- What it does: forms the outer toothed half of a track pulley and passes torque on to a sleeve outside it.
- Datum: the end face of the joining ring; distances run outward.
- Joining ring: 92 mm pilot. Nine M3 screws on an 86 mm circle come through it and reach 6 mm past the datum. A fixed case ends 3 mm inboard of the datum.
- Bearing: 80 × 100 × 10, at 20 to 30 mm, on a fixed 80 mm tube. The outer ring turns under load.
- Sleeve: 100 mm spigot from 30 to 46.5 mm, where a 107.4 mm shoulder begins, with three radial M4 threads at 39 mm, at 110°, 230° and 350°.
- Belt: T10, 36 teeth to a turn, toothed from −1 to 52 mm. Its tooth tips run at 107.75 mm diameter.
- Peak torque 40 N m; wet grit.
- 40 a year.

Cutting teeth for 40 pulleys a year is avoidable: T10 bar with 36 teeth is a stock section. I turn the pulley from it in 6061 and hard anodise it 30 µm against grit.

Teeth remain over 35 mm. Beyond them the outside is turned to a plain 107.4 mm land, just under the belt's tooth tips. The three countersunk M4 holes for the sleeve sit there, so no screw breaks into a loaded tooth.

The 100 mm bore is 0.02 mm tight, because the bearing's outer ring turns under the load and would creep in a loose seat. The same bore centres the sleeve. Behind the bearing a shallow 96.5 mm recess lets only the outer ring touch.

The 80.5 mm bore clears the tube and leaves metal for nine M3 threads. At 1.5 kN each and a friction of 0.15, they hold 9 × 1.5 × 0.15 × 43 = 87 N m.

The part in CadQuery (millimetres):

```python
"""Outer pulley. z runs outward; the datum, the joining ring's end face, lies at z = 102."""

import math
import cadquery as cq

PITCH = {3: 0.5, 4: 0.7, 5: 0.8, 6: 1, 8: 1.25, 12: 1.5}  # ISO 261
TAP_DRILL = {3: 2.5, 4: 3.3, 5: 4.2, 6: 5, 8: 6.8, 12: 10.5}
CLEAR = {3: 3.4, 4: 4.5, 5: 5.5, 6: 6.6}  # ISO 273 medium
SINK = {3: 6.8, 4: 9, 5: 11.3, 6: 13.5}  # for ISO 10642
LEAD_IN = 0.5
PRESS = 0.02
B6816 = (80, 100, 10, 87)
PULLEY_TEETH = 36
PULLEY_D = 112.75
GAP_FLOOR, GAP_DEPTH, GAP_ANGLE = 4.15, 2.6, 50
CASE_OUT = 99
RING_SEAL = (92, 100, 4)
PULLEY_BEARINGS = (27, 122)
PULLEY_BORE, PULLEY_RELIEF, PULLEY_PILOT, PULLEY_PCD, PULLEY_SCREWS = 80.5, 96.5, RING_SEAL[0], 86, 9
RING_OUT = CASE_OUT + 3
PULLEY_WEB = 121.5
PULLEY_END = 148
LAND_D = 107.4
SLEEVE_SCREW_W = 141
PULLEY_START, TEETH_END = RING_OUT - 2, 135
SEAT_D = B6816[1] - PRESS
SLEEVE_SCREW_R = LAND_D / 2 - 0.3


def polar(r, degrees):
    return r * math.cos(math.radians(degrees)), r * math.sin(math.radians(degrees))


def half_section():
    """(radius, z) around the turned piece, with a lead-in on every edge that stands out."""
    outside = [
        (PULLEY_D / 2 - LEAD_IN, PULLEY_START),
        (PULLEY_D / 2, PULLEY_START + LEAD_IN),
        (PULLEY_D / 2, TEETH_END - LEAD_IN),
        (PULLEY_D / 2 - LEAD_IN, TEETH_END),
        (LAND_D / 2, TEETH_END),
        (LAND_D / 2, PULLEY_END - LEAD_IN),
        (LAND_D / 2 - LEAD_IN, PULLEY_END),
    ]
    inside = [
        (SEAT_D / 2 + LEAD_IN, PULLEY_END),
        (SEAT_D / 2, PULLEY_END - LEAD_IN),
        (SEAT_D / 2, PULLEY_BEARINGS[1]),
        (PULLEY_RELIEF / 2 + LEAD_IN, PULLEY_BEARINGS[1]),
        (PULLEY_RELIEF / 2, PULLEY_WEB),
        (PULLEY_BORE / 2 + LEAD_IN, PULLEY_WEB),
        (PULLEY_BORE / 2, PULLEY_WEB - LEAD_IN),
        (PULLEY_BORE / 2, RING_OUT + LEAD_IN),
        (PULLEY_BORE / 2 + LEAD_IN, RING_OUT),
        (PULLEY_PILOT / 2, RING_OUT),
        (PULLEY_PILOT / 2, PULLEY_START + LEAD_IN),
        (PULLEY_PILOT / 2 + LEAD_IN, PULLEY_START),
    ]
    return outside + inside


def pulley_gaps():
    """The gaps of T10 pulley bar."""
    root, mouth_half = PULLEY_D / 2 - GAP_DEPTH, GAP_FLOOR / 2 + (GAP_DEPTH + 1) * math.tan(math.radians(GAP_ANGLE / 2))
    gap = (
        cq.Workplane("XY")
        .polyline([
            (0, -GAP_FLOOR / 2),
            (GAP_DEPTH + 1, -mouth_half),
            (GAP_DEPTH + 1, mouth_half),
            (0, GAP_FLOOR / 2),
        ])
        .close()
        .extrude(PULLEY_END)
        .val()
    )
    return (
        cq.Workplane("XY")
        .polarArray(root, 180 / PULLEY_TEETH, 360, PULLEY_TEETH)
        .eachpoint(lambda loc: gap.moved(loc))
    )


def bores(d, depth):
    return (
        cq.Workplane("XY", origin=(0, 0, RING_OUT))
        .polarArray(PULLEY_PCD / 2, 0, 360, PULLEY_SCREWS)
        .circle(d / 2)
        .extrude(depth)
    )


SLEEVE_ANGLES = range(110, 360, 120)
THREAD = {3: 8, 4: 9, 5: 11, 6: 13, 8: 16}  # depth of a blind thread

pulley = (
    cq.Workplane("XZ")
    .polyline(half_section())
    .close()
    .revolve(360, (0, 0, 0), (0, 1, 0))
    .cut(pulley_gaps())
    .cut(bores(3, THREAD[3]))
    .cut(bores(TAP_DRILL[3], THREAD[3] + 2 * PITCH[3]))
)

for angle in SLEEVE_ANGLES:
    outward = cq.Plane(
        origin=(*polar(SLEEVE_SCREW_R + 1, angle), SLEEVE_SCREW_W),
        xDir=(0, 0, 1),
        normal=(*polar(1, angle), 0),
    )
    pulley = (
        pulley.copyWorkplane(cq.Workplane(outward))
        .pushPoints([(0, 0)])
        .cskHole(CLEAR[4], SINK[4] + 2, 90, depth=7)
    )

result = pulley
```
